- A plain shaft for a block-built toy car, used in two places; 150,000 a year.
- In the nose it strings blocks together. From its middle, 3.9 mm links with cross holes sit at ±2 mm, 7.8 mm blocks with round 4.9 mm holes at ±8 and ±16, and 7.8 mm blocks with cross holes at ±24. It must not stand out of the last ones.
- On the roof it is a rail, held by two 7.8 mm blocks with cross holes at −17.5 and +14.5 mm.
- Cross holes: 4.7 mm across, arms 1.8 mm wide. Blocks must stay where they are pushed, yet move by hand.
- A child may press on any point of the rail with 30 N.

The outer blocks end at ±27.9 mm. The axle is 55.4 mm long: one end is flush with its block, and the gated end lies 0.4 mm inside the other. Its section is a cross, 4.75 mm over arms 1.85 mm thick. That is 0.05 mm more than the holes in both sizes, enough to hold by friction. Both ends have a 0.4 mm chamfer to find the hole.

The worst load is on the rail's free end. It stands 27.9 − 18.4 = 9.5 mm out of its block. The cross has a section modulus of about 7.05 mm³, so 30 × 9.5 / 7.05 = 40 MPa. Acetal yields at about 65, and it also slides and recovers when blocks are pushed along it. ABS, at about 40 MPa, would have no margin.

It is injection moulded. The halves part through the middle of two opposite arms, so nothing is undercut, and the gate is at one end, off the gripping faces. If that end were flush with the last block in the nose, the gate's stub, up to 0.4 mm high, would stand out of it, which is not allowed. So the gated end is 0.4 mm shorter, and the stub ends no further out than the block; the last block still has 7.4 mm of the axle inside.

The model, in build123d:

```python
"""Axle 7."""

from build123d import *

PITCH = 8
AXLE_D = 4.75  # 0.05 tight in a cross hole, as its arms are
AXLE_ARM = 1.85
END_PLAY = 0.1  # a block ends this far inside its cell of the grid
LEAD_IN = 0.4


def shaft(start, end):
    """A length of cross axle with both ends chamfered."""
    r = AXLE_D / 2
    with BuildPart() as part:
        with BuildSketch():
            Polygon((start, 0), (end, 0), (end, r - LEAD_IN), (end - LEAD_IN, r), (start + LEAD_IN, r), (start, r - LEAD_IN), align=None)
        revolve(axis=Axis.X)
        with BuildSketch(Plane.YZ.offset(start)):
            with GridLocations(AXLE_D + AXLE_ARM, AXLE_D + AXLE_ARM, 2, 2):
                Rectangle(AXLE_D, AXLE_D)
        extrude(amount=end - start, mode=Mode.SUBTRACT)
    return part.part


cells = 7
short = 0.4  # the gated end is so much shorter, so that its stub doesn't stand out of the last block

half = cells * PITCH / 2 - END_PLAY

result = shaft(short - half, half)
```
